- Passes a wheel motor's torque from a mitre gear to a belt pulley. Quantity: one a year.
- Datum: the motor's axis, which the shaft crosses at a right angle.
- Gear side: mitre gear, 12 mm keyed bore, hub from 15.5 to 40 mm, with a 0.5 mm shim behind it. Its teeth push it away from the datum. Mean tooth radius 20.8 mm.
- Belt side: pulley, 12 mm keyed bore, 30 mm wide, centred at 40 mm.
- Bearings 6800 (10 × 19 × 5): at 45 to 50 mm on the gear side and 59 to 64 mm on the belt side.
- Outside each bearing: a plate 7 mm thick, with a 15 mm hole round the shaft's end. It slides 1 mm either way across the shaft. The shaft must not stand out beyond it.
- Gear and pulley are put into the housing first. The shaft is then pushed through them from the gear side, through a 19 mm bearing seat.
- Peak torque 20.1 N m, both ways.

The teeth push with 20.1 / 0.0208 = 966 N. Between bearings 109 mm apart that bends the shaft by 966 × 26.7 × 82.3 / 109 = 19.5 N m. Only 9.5 mm is left under a keyseat, where this alone gives about 232 MPa. Torsion and the belt's pull come on top, so I turn the shaft from quenched and tempered 42CrMo4.

The body is 11.98 mm, a slip fit in gear and pulley. A 16 mm collar from 40.5 to 44 mm takes the gear's thrust through the shim, and it still passes the bearing seat. Shoulders at 45 and 59 mm rest against the inner rings, on journals of 10.01 mm.

Both keyseats are 4 mm wide, 20 mm long and in line, because the pulley's key has to pass through the gear's keyway on the way in. The journals are 11 mm long and run past the bearings.

CAD program (build123d, mm):

```python
"""Cross shaft."""

from types import SimpleNamespace as Sizes
from build123d import *

LEAD_IN, SPACER_EDGE = 0.5, 0.3
SLIP = 0.02  # off a shaft that slides into a bearing, gear or hub
PRESS = 0.01  # across a bearing seat in metal
LOCATE = 0.04  # across a pilot, boss or cap that a machined bore locates
FITTED = 4.2  # for M4 screws that carry a joint's torque
KEYS = {12: Sizes(width=4, seat=2.5, way=1.8), 10: Sizes(width=3, seat=1.8, way=1.4)}  # DIN 6885, by shaft
SHIM = 0.5
BEARINGS = {"625": (5, 16, 5), "608": (8, 22, 7), "6800": (10, 19, 5), "6901": (12, 24, 6)}
BODY_RATIO, BODY_SPEED = 100, 180  # gear ratio and degrees a second of an arm joint's motor
MEDIUM = Sizes(name="Medium", side=60, corners=80, flange=8, pilot=56, pilot_length=8, nose=21, output=40, recess=14, bolt=5,
               bolt_circle=70, wall=8, waist=58, cone=(41, 55), length=65, taps=6, tap_circle=30, motor=40, motor_length=68.5,
               cap=8, access=(0, 50), watts=100, ratio=BODY_RATIO, rated=25, peak=36, speed=BODY_SPEED, grams=(320, 80, 560, 440))
ARM_JOINT = Sizes(name="Arm", drive=MEDIUM, module=2, face=12, front=15.5, back=40, gear_hub=40, set_at=34, set_way=-1, set_length=12,
                  output=52, axle=12, bearing="6901", boss=30, boss_from=-14.5, hub=(44, 18 - LOCATE), axle_key=(33, 32), shaft_key=20,
                  reach=70, base=13, half=20, corner=(10, 9), nose=33, nose_corner=14, half_y=36, half_z=36, room=30.25,
                  yoke_screw=16, lug=(30, 31), open_to=37, open_y=-13, ties=(45, 95, 147), cap=15 - LOCATE, spacer=14.6, tunnel=56.2,
                  web_screws=(-5, 12), play=LOCATE, screw_hole=FITTED, rows=(2, 1))  # an arm joint with the same mitre gear: this shaft uses only its back and shaft_key
FORK_IN = (-50, 64)
FORK_THICK = 7
FORK_KEYS, FORK_COLLAR, COLLAR_END = (28, -40), 16, 44
ADD = Mode.ADD
CUT = Mode.SUBTRACT
HERE = Location()
X, Y, Z = Vector(1, 0, 0), Vector(0, 1, 0), Vector(0, 0, 1)
SKETCH_PLANES = {"X": (Plane.YZ, X), "Y": (Plane.XZ, Y), "Z": (Plane.XY, Z)}


def point(frame, *xyz):
    return (frame * Pos(*xyz)).position


def way(frame, direction):
    return point(frame, direction) - frame.position


def outline(points, radius=0):
    with BuildSketch() as sketch:
        Polygon(*points, align=None)
        if radius:
            fillet(sketch.vertices(), radius)
    return sketch.sketch


def slots(length, width, spots=((0, 0),), angle=0):
    with BuildSketch() as sketch, Locations(*spots):
        SlotOverall(length, width, rotation=angle)
    return sketch.sketch


def pad(axis, span, sketch, mode=ADD, at=HERE):
    """Extrudes a sketch along an axis. It is drawn in (y, z) for X, in (x, z) for Y and in (x, y) for Z."""
    (plane, along), (start, end) = SKETCH_PLANES[axis], sorted(span)
    extrude(at * Pos(along * start) * plane.location * sketch, amount=end - start, dir=way(at, along), mode=mode)


def pocket(axis, span, sketch, at=HERE):
    pad(axis, span, sketch, CUT, at)


def spin(profile, mode=ADD, at=HERE):
    """Revolves a profile of (radius, z) about the z axis of a frame."""
    revolve(at * Plane.XZ.location * outline(profile), axis=Axis.Z.located(at), mode=mode)


def stepped(sections, bore=0, edge=LEAD_IN):
    """The profile of a turned piece from its sections (diameter, from, to), with every outer edge chamfered."""
    radii = [0, *(d / 2 for d, _, _ in sections), 0]
    profile = []
    for before, after, (d, start, end) in zip(radii, radii[2:], sections):
        r = d / 2
        profile += [(r - edge, start), (r, start + edge)] if r > before else [(r, start)]
        profile += [(r, end - edge), (r - edge, end)] if r > after else [(r, end)]
    start, end, r = sections[0][1], sections[-1][2], bore / 2
    return profile + ([(r + edge, end), (r, end - edge), (r, start + edge), (r + edge, start)] if bore else [(0, end), (0, start)])


def keyseat(d, middle, length):
    key = KEYS[d]
    pocket("X", (d / 2 - key.seat, d), slots(length, key.width, [(0, middle)], 90))


def wheel_shaft_sections(seats, journal, collar):
    """Two journals beyond the shoulders at seats, and a collar behind the gear or hub."""
    belt_end, gear_end = seats
    return [(10 + PRESS, belt_end - journal, belt_end), (12 - SLIP, belt_end, collar), (FORK_COLLAR, collar, COLLAR_END),
            (12 - SLIP, COLLAR_END, gear_end), (10 + PRESS, gear_end, gear_end + journal)]


FORK_BEARING = BEARINGS["6800"][2]
CROSS_SHAFT_SECTIONS = wheel_shaft_sections((FORK_BEARING - FORK_IN[1], -FORK_BEARING - FORK_IN[0]), FORK_BEARING + FORK_THICK - 1, ARM_JOINT.back + SHIM)


def keyed_shaft(sections):
    spin(stepped(sections, edge=SPACER_EDGE))
    for middle in FORK_KEYS:
        keyseat(12, middle, ARM_JOINT.shaft_key)


with BuildPart() as shaft:
    keyed_shaft(CROSS_SHAFT_SECTIONS)

result = shaft.part
```
